The suction blower of a cleaning robot weighs 0.6 kg, turns at 16,000 rpm and must not hum through the deck. It needs a carrier on four rubber mounts.

Measured from the floor under the axle, x forward, y left, z up: the mounts' top faces are at z 167.3, at x ±20, y 54 and 122, each with an M4 stud standing up 10 mm. The blower's axis runs along x at y 88, z 251. Its flange faces rearward and has a 40 mm inlet and four M4 threads on a 44 mm square. A filter box goes on the carrier's rear face, at x −40, and shares those four screws. The blower is 96 mm across.

When the waste drawer is shut, its seal pushes the filter box forward with up to 60 N. The air around is damp. 600 a year.

The drawer's push, not the blower's weight, sets the strength. 60 N act 84 mm above the mounts, about 5,000 N mm at the bend. An 86 mm wide sheet of 2.28 mm has a section modulus of 75 mm³ there, so the stress is 68 MPa and the upright gives about 0.7 mm. That is fine for DC01 without ribs or a second part.

The rubber is the weak spot. The mounts stand only 40 mm apart fore and aft, so the full push pulls each rear one with about 63 N and presses each front one as hard. At some 40 N/mm each gives 1.6 mm; the carrier tips, and with the rubber's shear the inlet would move about 8 mm forward. The shut drawer squeezes the seal by only 1.9 mm, though, and the push falls as the carrier yields. Foam that takes 60 N for those 1.9 mm is four times as stiff as the carrier, which then gives about 1.5 mm, at 11 N, and leaves the seal a squeeze of 0.4 mm, too little to keep it tight. On these mounts no bracket can hold against 60 N, unless it bears on the deck and lets the hum through. The seal's designer is therefore asked for a softer foam of the same thickness, which pushes with no more than 14 N at the 1.9 mm by which the shut drawer squeezes it. Carrier and seal then give about 1 mm each, at 7 N, and the seal stays closed.

So the bracket is a plain L, laser cut and bent once. The upright's rear face is at x −40 and has a 40 mm hole for the inlet and four 4.5 mm holes. The shared screws clamp filter box, sheet and blower together, which makes the air path short.

The foot runs forward under the blower to x 30. All four mounts stand beneath it, fore and aft of the middle, and no rigid part ties the bracket to the deck. The free corners are rounded, and powder coat protects it from damp air.

CAD program (build123d, mm):

```python
"""Fan bracket."""

from itertools import pairwise
from build123d import *

CUT = Mode.SUBTRACT
SIDES = (-1, 1)  # right, left
CLEAR = {3: 3.4, 4: 4.5, 5: 5.5}
SHEET = 2.28
BEND = 2.5
DECK_Z = 150
DECK_TOP = DECK_Z + SHEET
FAN_Y = 88
FAN_Z = 251
FAN_X = -40
FAN_RING = 22
FAN_INLET = 40
BUFFERS, BUFFER = [(x, FAN_Y + side * 34) for x in (-20, 20) for side in SIDES], 15


def at_x(x):
    return Plane.YZ.offset(x)


def at_y(y):
    """Sketches here are drawn in x and z; the normal points to -y."""
    return Plane.XZ.offset(-y)


def at_z(z):
    return Plane.XY.offset(z)


def profile(plane, corners):
    """A closed outline; a corner is (u, v) or (u, v, radius)."""
    with BuildSketch(plane) as sketch:
        Polygon(*[c[:2] for c in corners], align=None)
        for u, v, *radius in corners:
            if radius:
                fillet(sketch.vertices().sort_by_distance((u, v, 0))[0], radius[0])
    return sketch.sketch


def discs(plane, diameter, places=((0, 0),)):
    with BuildSketch(plane) as sketch:
        with Locations(*places):
            Circle(diameter / 2)
    return sketch.sketch


def folded(plane, points, thick=SHEET, radius=BEND):
    """The section of a sheet with square bends; the metal lies to the left of the points."""
    ways = [(Vector(b) - Vector(a)).normalized() for a, b in pairwise(points)]
    lefts = [Vector(-way.Y, way.X) * thick for way in ways]
    near, far = [points[0]], [tuple(Vector(points[0]) + lefts[0])[:2]]
    for k, point in enumerate(points[1:-1]):
        outside = ways[k].cross(ways[k + 1]).Z > 0
        near.append((*point, radius + thick * outside))
        far.append((*tuple(Vector(point) + lefts[k] + lefts[k + 1])[:2], radius + thick * (not outside)))
    return profile(plane, [*near, points[-1], tuple(Vector(points[-1]) + lefts[-1])[:2], *reversed(far)])


def holes(plane, diameter, places, depth):
    """Holes that start on a plane and run along its normal."""
    extrude(discs(plane, diameter, places), depth, mode=CUT)


def fan_screws():
    return [(i * FAN_RING, j * FAN_RING) for i in SIDES for j in SIDES]


foot, face = DECK_TOP + BUFFER, at_x(FAN_X)
with BuildPart() as bracket:
    extrude(folded(at_y(FAN_Y + 43), [(FAN_X, FAN_Z + 36), (FAN_X, foot), (BUFFERS[2][0] + 10, foot)]), 86)
    fillet([e for e in bracket.edges().filter_by(Axis.X) if e.center().Z > FAN_Z], 10)
    fillet([e for e in bracket.edges().filter_by(Axis.Z) if e.center().X > 0], 6)
    holes(face, FAN_INLET, [(FAN_Y, FAN_Z)], SHEET)
    holes(face, CLEAR[4], [(FAN_Y + u, FAN_Z + v) for u, v in fan_screws()], SHEET)
    holes(at_z(foot), CLEAR[4], BUFFERS, SHEET)

result = bracket.part
```
